The piston of a magnetic gripper runs 28.5 mm in a 32 mm hard-anodised bore, with a 28 x 2 O-ring, on air at 0.35 to 0.6 MPa, 5 to 70 degrees C. From its lower end, z = 0, it sits on a rod with a 9.95 mm pilot, 7.1 mm long, whose 8 x 1 O-ring, centred at z = 3, seals in the piston's bore. A steel disc, 16 x 1.5 mm, clamps it there, and a ring magnet, 19 x 10 x 4 mm, lies on the disc with its top at z = 12.6. A fixed stop ring, 27.2 to 31.3 mm across, meets it at z = 5.5, at up to 0.6 m/s and with 483 N of air and 280 N of magnet pull behind it. Below, it carries a sliding ring, 17.3 mm bore and 1.5 thick, then a rubber ring 23.5 x 18 x 3, in a 26.6 mm hole. On top it carries a rubber ring 28 x 22 x 1 from z = 10.6, with a 24 mm recess above that. 1,500 a year.

Acetal runs on the anodised bore without a wear ring and turns quickly from rod; head, groove and bore come in one chucking, so they run true. At 31.7 mm it has 0.3 mm of play and still runs free at 70 degrees C. The groove squeezes the O-ring by 0.25 mm, for low drag.

At each landing the head bends round its lower hub. The 17 mm hub therefore has an R2 root. A boss, 26 mm across and 1 mm high, backs the rubber ring and thickens the head at that root, where 3.2 mm of plastic is left to the disc's pocket.

The pocket is stepped: 16.2 mm for the disc and 19.2 mm for the magnet. The upper step lies 0.2 mm below the disc's top, so the magnet rests on steel and not on plastic. On top, the thin rubber ring snaps behind a 23 mm lip on a 22 mm hub, and needs no glue.

CAD program (CadQuery, mm):

```python
"""Piston. Head with the seal's groove, a hub for a bumper on each side, and a stepped pocket for ring magnet and pole disc."""

import math
import cadquery as cq

LEAD_IN = 0.3
SOFT_LEAD_IN = 0.5  # where the ring or a bumper is pushed on
SEAL_LEAD_IN = 0.5  # half the length of the 30 degree cone that the pilot's O-ring passes
SEAL_LEAD_R = SEAL_LEAD_IN * math.tan(math.radians(30))
BORE = 32
PISTON_D = 31.7  # acetal still runs free at 70 deg C
LOWER_LAND, UPPER_LAND = 1.5, 1
SEAL_CORD, SEAL_GROOVE_W, SEAL_SQUEEZE = 2, 2.6, 0.25
SEAL_ROOT_D = BORE - 2 * (SEAL_CORD - SEAL_SQUEEZE)
HUB_D = 17  # carries the bumper and its seat ring
HUB_ROOT_R = 2  # the head bends here each time it lands on the hard stop
BOSS_D, BOSS_H = 26, 1  # backs the bumper, and stiffens the head under the ring magnet's pocket
TOP_HUB_D, LIP_D, LIP_H = 22, 23, 1  # the top bumper snaps behind the lip
BUMPER_T = 3
SEAT_RING_T = 1.5
TOP_BUMPER_T = 1
HUB_H = SEAT_RING_T + BUMPER_T
HEAD_Z = HUB_H + BOSS_H
HEAD_H = LOWER_LAND + SEAL_GROOVE_W + UPPER_LAND
PISTON_H = HEAD_Z + HEAD_H + TOP_BUMPER_T + LIP_H
DISC_T = 1.5
LATCH_D = 19
LATCH_H = 4
LATCH_PLAY = 0.2  # round it and under its rim, so that it sits on the pole disc
LATCH_POCKET_D, LATCH_POCKET_H = LATCH_D + LATCH_PLAY, LATCH_H + LATCH_PLAY
POCKET_D = 16.2
PILOT_BORE = 10
PILOT_L = PISTON_H - LATCH_H - DISC_T


def half_section(points):
    """A closed (radius, z) outline to revolve about z."""
    return cq.Workplane("XZ").polyline(points).close()


r, root, hub, boss, top_hub, lip = PISTON_D / 2, SEAL_ROOT_D / 2, HUB_D / 2, BOSS_D / 2, TOP_HUB_D / 2, LIP_D / 2
bore, pocket, latch = PILOT_BORE / 2, POCKET_D / 2, LATCH_POCKET_D / 2
groove, top, step = HEAD_Z + LOWER_LAND, HEAD_Z + HEAD_H, PISTON_H - LATCH_POCKET_H
lower = [(hub - SOFT_LEAD_IN, 0), (hub, SOFT_LEAD_IN), (hub, HUB_H), (boss, HUB_H), (boss, HEAD_Z), (r - LEAD_IN, HEAD_Z), (r, HEAD_Z + LEAD_IN), (r, groove), (root, groove)]
upper = [(root, groove + SEAL_GROOVE_W), (r, groove + SEAL_GROOVE_W), (r, top - LEAD_IN), (r - LEAD_IN, top),
         (top_hub, top), (top_hub, PISTON_H - LIP_H), (lip, PISTON_H - LIP_H), (lip, PISTON_H - SOFT_LEAD_IN), (lip - SOFT_LEAD_IN, PISTON_H)]
inside = [(latch + LEAD_IN, PISTON_H), (latch, PISTON_H - LEAD_IN), (latch, step), (pocket + LEAD_IN, step), (pocket, step - LEAD_IN),
          (pocket, PILOT_L), (bore, PILOT_L), (bore, 2 * SEAL_LEAD_IN), (bore + 2 * SEAL_LEAD_R, 0)]
piston = (
    half_section(lower + upper + inside)
    .revolve(360, (0, 0, 0), (0, 1, 0))
    .edges("%CIRCLE")
    .filter(lambda e: abs(e.radius() - hub) < 1e-3 and abs(e.Center().z - HUB_H) < 1e-3)
    .fillet(HUB_ROOT_R)
)

result = piston
```
